- One half of a loose ring round a hose swivel. If the swivel parts, two safety ropes on the ring hold the hose to the tool.
- Datum: the swivel's axis along x, and the plane z = 0 where the two identical halves meet.
- The swivel's neck is 26 mm in diameter and 19 mm long, between a hexagon and a 30 mm collar. It turns with the hose while the ring stands still.
- Each half anchors one rope eye on a 13 mm bobbin, 5.6 mm high, under an M8 × 45 bolt parallel to z.
- Rope pull: 500 N along x in all.
- Wet sewer; 80 halves a year.

The ring must never grip the neck, or the ropes would wind up. So the halves shut metal to metal at z = 0, and the bore is 26.6 mm, which leaves 0.6 mm of play however tight the bolts are. A width of 18 mm leaves 1 mm endways.

If the swivel parts, the 30 mm collar pulls against the ring's face. The overlap is about 150 mm², so 500 N gives 3.3 MPa. Aluminium is ample, and each half is milled from 6061 bar.

The rope bolts also close the ring. Each half has a clearance hole at y = 23 and an M8 thread at y = −23, so the same part serves on both sides. At 20 mm high, it gives the bolt about 19 mm of thread in the other half. The length is 64 mm, with 5.4 mm of metal between bore and bolt hole. Corners are rounded to 2 mm.

The model, in build123d:

```python
"""Swivel clamp."""

from build123d import *

CLEAR = {5: 5.5, 6: 6.6, 8: 8.5}
SWIVEL_NECK_D = 26
CLAMP_L = 64
CLAMP_W = 18
CLAMP_H = 20
CLAMP_CORNER = 2
CLAMP_BOLT = 23
CLAMP_BORE = SWIVEL_NECK_D + 0.6  # the halves shut on each other, and the swivel's neck turns in them

with BuildPart() as clamp:
    with BuildSketch():
        RectangleRounded(CLAMP_W, CLAMP_L, CLAMP_CORNER)
    extrude(amount=CLAMP_H)
    Cylinder(CLAMP_BORE / 2, CLAMP_W, rotation=(0, 90, 0), mode=Mode.SUBTRACT)
    with Locations((0, CLAMP_BOLT, CLAMP_H)):
        Hole(CLEAR[8] / 2)
    with Locations((0, -CLAMP_BOLT, CLAMP_H)):
        Hole(4)  # M8, for the other half's bolt

result = clamp.part
```
